Along the bottom front and rear edges of a plywood flight case, 570 mm wide, something must protect the edge and tie the wall to the floor board; 40 are needed a year. Taking the case's outer bottom edge as datum, the 9 mm wall and the 12 mm floor both start 1.5 mm inside it, the wall's 4 mm rivets sit 22 mm up and the floor's 21 mm in, each at 170 mm either side of the middle, and upright corner profiles cover the last 40 mm at both ends, with a 30 mm round foot centred 24 mm in from each corner. The case and its robot weigh 39 kg, of which each edge passes up to about 100 N from wall to floor, besides knocks in transport.

A stock aluminium angle does both jobs with one saw cut at each end and four drilled holes. The 1.5 mm wall fills the step that the plywood leaves, so the outside of the angle lies on the case's outline.

The legs are 30 mm. The wall's rivets sit 22 mm up, clear of the floor's top face at 13.5 mm, and a 25 mm leg would leave less than 1 mm of metal beyond their holes. With 30 mm there are 8 mm from hole centre to edge, and 9 mm in the other leg.

I cut it 490 mm long, so that it ends where the corner profiles begin and clears the feet by 1 mm. Two rivets in each leg share the 100 N, 50 N apiece, which is little for a 4 mm rivet. The holes are 4.1 mm.

CAD program (OpenSCAD, mm):

```openscad
/* Front angle. The z axis is the case's outer bottom edge, with z = 0 at its middle; x runs in under the floor and y up the wall.
BOTTOM_RIVET_Z counts from the ground, which lies FOOT_H below that edge. */

$fn = 96;
eps = 0.01;

CASE_W = 570;

PROFILE_WALL = 1.5;
FOOT_H = 15;
CORNER_LEG = 40;
BOTTOM_LEG = 30;
BOTTOM_RIVETS = [-170, 170];
BOTTOM_RIVET_Z = 37;
FLOOR_RIVET_IN = 21;
RIVET_HOLE = 4.1;

width = CASE_W;

// Stock angle along z, with its corner on the axis and its legs along x and y.
module angle_bar(leg, wall, start, end) {
    translate([0, 0, start])
        linear_extrude(end - start)
            polygon([[0, 0], [leg, 0], [leg, wall], [wall, wall], [wall, leg], [0, leg]]);
}

module rivet_hole() {
    translate([0, 0, -eps])
        cylinder(d = RIVET_HOLE, h = PROFILE_WALL + 2 * eps);
}

difference() {
    angle_bar(BOTTOM_LEG, PROFILE_WALL, CORNER_LEG - width / 2, width / 2 - CORNER_LEG);

    for (a = BOTTOM_RIVETS) {
        translate([FLOOR_RIVET_IN, 0, a])
            rotate([-90, 0, 0])
                rivet_hole();
        translate([0, BOTTOM_RIVET_Z - FOOT_H, a])
            rotate([0, 90, 0])
                rivet_hole();
    }
}
```
